Pupils fix small sensors of unknown make ahead of a robot's body. Design the shelf that carries them. Datum: midway between its two M3 fixing screws, which are 52 mm apart on the body's flat top.

1. Sensors come with M3 or M4 screws, at spacings up to 50 mm across.
2. The front wheels reach 42 mm ahead of the datum; the sensors must stand clear ahead of them.
3. The robot turns about a point 54.5 mm behind the datum, and no corner may swing outside a 150 mm radius.
4. Deck posts, 5.8 mm across, stand 40 mm to each side, 4.5 mm ahead of the datum.
5. A hand may press on the front edge with 10 N; no lasting bend.
6. Quantity: 2,000 a year, for indoor use.

Unknown hole spacings call for slots. I cut six rows, 14 mm apart and 4.5 mm wide so that M4 passes, in a 65 x 78 mm plate of 2 mm aluminium 5052. Laser cutting suits so many openings without a tool.

The front edge lies 74 mm ahead of the screws, 32 mm past the wheels, and the corners swing at 132 mm.

Long slots leave only two edge strips of 4.25 mm. At the first full slot, 10 N x 60 mm over 5.7 mm³ gives 106 MPa, against a yield near 190. At the fixing row the moment can grow to 740 N mm, so that row is split by a 2.5 mm bridge, which holds the stress to about 101 MPa. The front row is split too, so the plate fits either way round.

At a corner, one strip may carry nearly all of the push, up to 212 MPa; that needs a trial. The fixing screws sit in the outer ends of the rear slots.

The part in FreeCAD (millimetres):

```python
"""Sensor plate. The origin is the middle of its underside, 35 mm ahead of the brief's datum, and the front faces -Y."""

import FreeCAD as App
import Part
from FreeCAD import Vector

PLATE_W = 65
PLATE_L = 78
PLATE_T = 2
PLATE_CHAMFER = 3
PLATE_ROWS = 6
PLATE_PITCH = 14
PLATE_SLOT_L = 56.5
PLATE_SLOT_W = 4.5
PLATE_BRIDGE = 2.5


def slot(x, y, length):
    r = PLATE_SLOT_W / 2
    c = length / 2 - r
    a = Vector(x - c, y - r, 0)
    b = Vector(x + c, y - r, 0)
    d = Vector(x + c, y + r, 0)
    e = Vector(x - c, y + r, 0)
    wire = Part.Wire([
        Part.LineSegment(a, b).toShape(),
        Part.Arc(b, Vector(x + c + r, y, 0), d).toShape(),
        Part.LineSegment(d, e).toShape(),
        Part.Arc(e, Vector(x - c - r, y, 0), a).toShape(),
    ])
    return Part.Face(wire).extrude(Vector(0, 0, PLATE_T))


short = (PLATE_SLOT_L - PLATE_BRIDGE) / 2
w = PLATE_W / 2
l = PLATE_L / 2
c = PLATE_CHAMFER
blank = Part.makePolygon([
    Vector(-w + c, -l, 0),
    Vector(w - c, -l, 0),
    Vector(w, -l + c, 0),
    Vector(w, l - c, 0),
    Vector(w - c, l, 0),
    Vector(-w + c, l, 0),
    Vector(-w, l - c, 0),
    Vector(-w, -l + c, 0),
    Vector(-w + c, -l, 0),
])
plate = Part.Face(blank).extrude(Vector(0, 0, PLATE_T))

slots = []
for i in range(PLATE_ROWS):
    y = (i - (PLATE_ROWS - 1) / 2) * PLATE_PITCH
    if i in (0, PLATE_ROWS - 1):
        x = (short + PLATE_BRIDGE) / 2
        slots += [slot(-x, y, short), slot(x, y, short)]
    else:
        slots.append(slot(0, y, PLATE_SLOT_L))

result = plate.cut(slots)
Part.show(result)
```
